A compass and satellite receiver stand on a mast behind a quadcopter's battery, and this part ties the mast to the plate under that battery. From a point on the plate's underside, midway between two M3 screws at y = ±5, x runs aft. The plate is 2 mm thick and ends at x = 5. The mast is a 3 mm square bar. Its lower end is at x = 15, 12.5 mm below the plate, and it leans 17 degrees aft. It must not turn, since it sets the compass's heading. Pillars 6.4 mm across stand at y = ±14. In a hard landing the mast's 20 g press down with 10 N, 32 mm aft of the screws. The need is 50 a year.

The mast has to pass behind the plate's edge, so the foot hangs under the plate and reaches aft. A slanted socket on a block is awkward to mill and too few to mould; printed in PA12 it is one piece.

The block is 9 by 19 by 7 mm. Its width leaves about 1.3 mm to each pillar, and its depth takes threaded inserts in 4 mm holes. In a landing it levers about its front edge, 4.5 mm ahead of the screws: 10 × 36.5 / 4.5 / 2 = 41 N on each, which is little for an M3 insert.

A rib 5 mm wide carries the socket, a round of 8 mm with a square seat of 3.2 mm, 10 mm deep, above a 2 mm floor. The square keeps the bar from turning, and the 0.1 mm a side leaves room for adhesive. The mouth is widened by 0.4 mm a side to lead the bar in.

The model, in FreeCAD:

```python
"""Mast foot. Origin: under the top plate, between its two screws."""

import FreeCAD as App
import Part
from FreeCAD import Vector

FLIP = App.Placement(Vector(0, 0, 0), App.Rotation(Vector(1, 0, 0), 180))


def pair(x, y):
    return [(x, -y), (x, y)]


ARM_T = 4
M3_INSERT = 4
PLATE_T = 1.5
STANDOFF_H = 20
POST_H = 5  # a plain post under each pillar; it stands on a lower plate, whose thickness is PLATE_T
STANDOFF_X = 41
DECK_Z = ARM_T + PLATE_T
TOP_Z = DECK_Z + POST_H + STANDOFF_H
FOOT_HOLES = pair(STANDOFF_X, 5)
MAST_LEAN = 17
MAST_AT = App.Placement(Vector(56, 0, 18), App.Rotation(Vector(0, 1, 0), MAST_LEAN))
MAST_SEAT, SOCKET_D, SOCKET_DEEP = 3.2, 8, 10  # square bar in square seats sets the compass's heading
FOOT_BLOCK = (9, 19, 7)
LEAD_IN = 0.4


def pos(x, y, z):
    return App.Placement(Vector(x, y, z), App.Rotation())


def mast_seat(deep):
    """The room for the mast's end, from its mouth at the origin upward."""
    sections = []
    for z, width in ((0, MAST_SEAT + 2 * LEAD_IN), (LEAD_IN, MAST_SEAT), (deep, MAST_SEAT)):
        h = width / 2
        corners = [Vector(-h, -h, z), Vector(h, -h, z), Vector(h, h, z), Vector(-h, h, z)]
        sections.append(Part.makePolygon(corners + corners[:1]))
    return Part.makeLoft(sections, True, True)


socket = pos(-STANDOFF_X, 0, -TOP_Z) * MAST_AT
low, high = [socket.multVec(Vector(0, 0, z)) for z in (-1, 6)]

length, width, height = FOOT_BLOCK
block = Part.makeBox(length, width, height, Vector(-length / 2, -width / 2, -height))
block = block.makeFillet(2, [e for e in block.Edges if e.BoundBox.ZLength > height / 2])

profile = [(2, -height), (low.x, low.z), (high.x, high.z), (2, -1)]
points = [Vector(x, -2.5, z) for x, z in profile]
web = Part.Face(Part.makePolygon(points + points[:1])).extrude(Vector(0, 5, 0))

tube = Part.makeCylinder(SOCKET_D / 2, SOCKET_DEEP + 2, Vector(0, 0, -2))
tube = tube.transformed(socket.toMatrix())
foot = block.multiFuse([web, tube]).removeSplitter()

seat_at = socket * pos(0, 0, SOCKET_DEEP) * FLIP
foot = foot.cut(mast_seat(SOCKET_DEEP).transformed(seat_at.toMatrix()))
for _, y in FOOT_HOLES:
    foot = foot.cut(Part.makeCylinder(M3_INSERT / 2, height + 2, Vector(0, y, -height - 1)))

result = foot
Part.show(result)
```
